We need the long carrier that holds a circuit board above a top-hat rail in a control cabinet. Datum: y from the middle, z from the underside of the rail feet.

- Board: 100 mm wide, 1.6 mm thick, underside at z = 25.9; slides in from one end. Solder tails and screw heads hang 2 mm below it, except in the strips |y| = 6.5 to 11 and beyond |y| = 46. Its top is free beyond |y| = 48.2.
- Three rail feet slide in from the ends: necks to y = ±37.7, tongues to ±40.2 at z = 16.1 to 17.8. Each has a pip of 5.7 mm diameter, 1 mm high, on top; one sits at mid-length, one at each end face.
- End caps: 153.9 mm apart, each held by two 2.9 mm tapping screws at y = ±48.8, z = 17.2, reaching in 9.8 mm.

Stay within y = ±52.7 and z = 14 to 31. A hand presses on the board with 60 N. Air is 0 to 50 °C. 5,000 a year; no large tool.

Everything slides in lengthwise, so one constant section can do all the holding. I extrude it in rigid PVC, which also insulates, then saw it and mill the ends and holes.

Most walls are 1.6 mm. The board runs in grooves 100.6 mm apart and 1.9 mm high, under lips that cover 1.3 mm of each edge. Two ribs at y = ±8.6 rise to the board's underside in the strips free of solder. They cut its free span to about 39 mm, so a 60 N push doesn't bow it much.

Below the floor a T-slot, 76 mm wide at the mouth and 81 mm inside, takes the feet. Three 6 mm holes in the floor catch their pips; the outer two are halved by the end faces.

The screw ports are 2.2 mm bores with a 1.1 mm slit toward the middle. The slit leaves no closed hollow in the section, so the die needs no mandrel.

The model, in FreeCAD:

```python
"""Carrier profile."""

import math

import FreeCAD as App
import Part
from FreeCAD import Vector

PLAY = 0.3
LENGTH = 171.5
CAP_L = 8.8
PROFILE_L, PROFILE_LOW, PROFILE_TOP, WALL = LENGTH - 2 * CAP_L, 14.2, 29, 1.6
SIDE_Y, STEP, STEP_Z, LIP_Y = 52.5, 0.9, 21.2, 48.7
TRACK_Y, TRACK_DEEP, TRACK_LOW, TRACK_TOP = 38, 2.5, 15.8, 17.8  # T-slot for the feet
RIB_Y = 8.6  # two ribs carry the board between its rows of pins
PORT_Y = 48.8
PORT_Z = 17.2
PORT_D = 2.2
BOARD_W = 100
BOARD_T = 1.6
BOARD_TOP = 27.5
BOARD_LOW = BOARD_TOP - BOARD_T
GROOVE_Y, GROOVE_TOP = BOARD_W / 2 + PLAY, BOARD_TOP + PLAY
FOOT_XS = (-PROFILE_L / 2, 0, PROFILE_L / 2)
PIP_HOLE = 6


def symmetric(half):
    """A closed outline from its right half."""
    return half + [(-u, *rest) for u, *rest in reversed(half) if u]


def outline(corners):
    """A face from its corners (y, z) or (y, z, radius); rounded corners are square."""
    points = [Vector(-PROFILE_L / 2, corner[0], corner[1]) for corner in corners]
    rounds = []
    for i, (point, corner) in enumerate(zip(points, corners)):
        radius = corner[2] if len(corner) > 2 else 0
        back = (points[i - 1] - point).normalize() * radius
        ahead = (points[(i + 1) % len(points)] - point).normalize() * radius
        middle = point + (back + ahead) * (1 - math.sqrt(0.5))
        rounds.append((radius, point + back, middle, point + ahead))
    edges = []
    for i, (radius, start, middle, end) in enumerate(rounds):
        edges.append(Part.LineSegment(rounds[i - 1][3], start).toShape())
        if radius:
            edges.append(Part.Arc(start, middle, end).toShape())
    return Part.Face(Part.Wire(edges))


def carrier_section():
    """Side walls with board grooves and screw bosses, floor with the track, two ribs."""
    track, floor, upper = TRACK_Y + TRACK_DEEP, TRACK_TOP + WALL, SIDE_Y - STEP
    return outline(symmetric([
        (track, TRACK_TOP), (track, TRACK_LOW), (TRACK_Y, TRACK_LOW), (TRACK_Y, PROFILE_LOW), (SIDE_Y, PROFILE_LOW, 0.8),
        (SIDE_Y, STEP_Z), (upper, STEP_Z + STEP), (upper, PROFILE_TOP, 0.9), (LIP_Y, PROFILE_TOP, 0.5), (LIP_Y, GROOVE_TOP),
        (GROOVE_Y, GROOVE_TOP), (GROOVE_Y, BOARD_LOW), (LIP_Y - 1, BOARD_LOW), (LIP_Y - 1, BOARD_LOW - WALL), (upper - WALL, BOARD_LOW - WALL, 0.8),
        (upper - WALL, PORT_Z + 3, 0.8), (PORT_Y - 3, PORT_Z + 3, 2), (PORT_Y - 3, TRACK_LOW, 0.8), (track + WALL, TRACK_LOW, 0.8),
        (track + WALL, floor, 1.5), (RIB_Y + WALL / 2, floor, 0.8), (RIB_Y + WALL / 2, BOARD_LOW), (RIB_Y - WALL / 2, BOARD_LOW), (RIB_Y - WALL / 2, floor, 0.8)]))


profile = carrier_section().extrude(Vector(PROFILE_L, 0, 0))

for side in (-1, 1):  # screw ports, slit toward the middle
    port = Vector(-PROFILE_L / 2, side * PORT_Y, PORT_Z)
    slit = Part.makeBox(PROFILE_L, 1.1, 4, port - Vector(0, 1.1 / 2, 0))
    slit.rotate(port, Vector(1, 0, 0), side * 45)
    profile = profile.cut(Part.makeCylinder(PORT_D / 2, PROFILE_L, port, Vector(1, 0, 0)))
    profile = profile.cut(slit)

for x in FOOT_XS:
    profile = profile.cut(Part.makeCylinder(PIP_HOLE / 2, PROFILE_TOP, Vector(x, 0, 0)))

result = profile.removeSplitter()
Part.show(result)
```
